On top of a robot's forearm, a 25 mm tube holds up a sensor hose, and this piece carries the clamp at the tube's foot. The arm has a level pad with two M8 threads 62 mm apart across it; from the first of them the pad ends 80 mm across, beyond the second, and 22 mm forward, while the clamp is centred 126 mm across and 38 mm forward and takes two M6 screws from below, 38 mm apart along the arm. The hose package weighs 50 N, acting 160 mm beyond the clamp, and pulls along the arm with 70 N, 240 mm above the pad; 150 a year, for indoor use.

Everything lies in one plane, so a flat blank does it: 6 mm S235, 92 x 172 mm, laser-cut, deburred and zinc-plated. There is no bend to set and nothing to machine.

The clamp has to hang out past the pad, because its screws come from below. The critical section is therefore at the pad's edge, and I count only the 38 mm of its width that lie on the pad. The hose's weight bends it with 50 x 0.206 = 10.3 N m, or 45 MPa. The pull along the arm twists it with 70 x 0.24 = 17 N m, or about 41 MPa. Against a yield of 235 MPa that leaves ample room for the jolts of a moving arm.

The M8 holes are 9 mm and the clamp's 6.6 mm, which lets the plate be squared up before tightening. Corners have a 5 mm radius. Four more 6.6 mm holes go in with the same cut.

The part in CadQuery (millimetres):

```python
"""Outrigger plate. x runs forward along the arm and y across it; the first M8 thread is at x = 281, y = -24, and z = 0 is the plate's underside, which lies on the pad."""

import cadquery as cq

RIG_TAPS = [(281, y) for y in (-24, 38)]
RIG_X = 319
CLAMP_SCREWS = (-19, 19)
RIG_T = 6
RIG_CLAMP_Y = 102

result = (
    cq.Workplane("XY")
    .moveTo((265 + 357) / 2, (-40 + 132) / 2)
    .rect(357 - 265, 132 + 40)
    .extrude(RIG_T)
    .edges("|Z")
    .fillet(5)
    .faces(">Z")
    .workplane(origin=(0, 0, 0))
    .pushPoints(RIG_TAPS)
    .hole(9)
    .pushPoints(
        [(347, -24), (347, 28), (322, 6), (279, -4)]
        + [(RIG_X + u, RIG_CLAMP_Y) for u in CLAMP_SCREWS]
    )
    .hole(6.6)
)
```
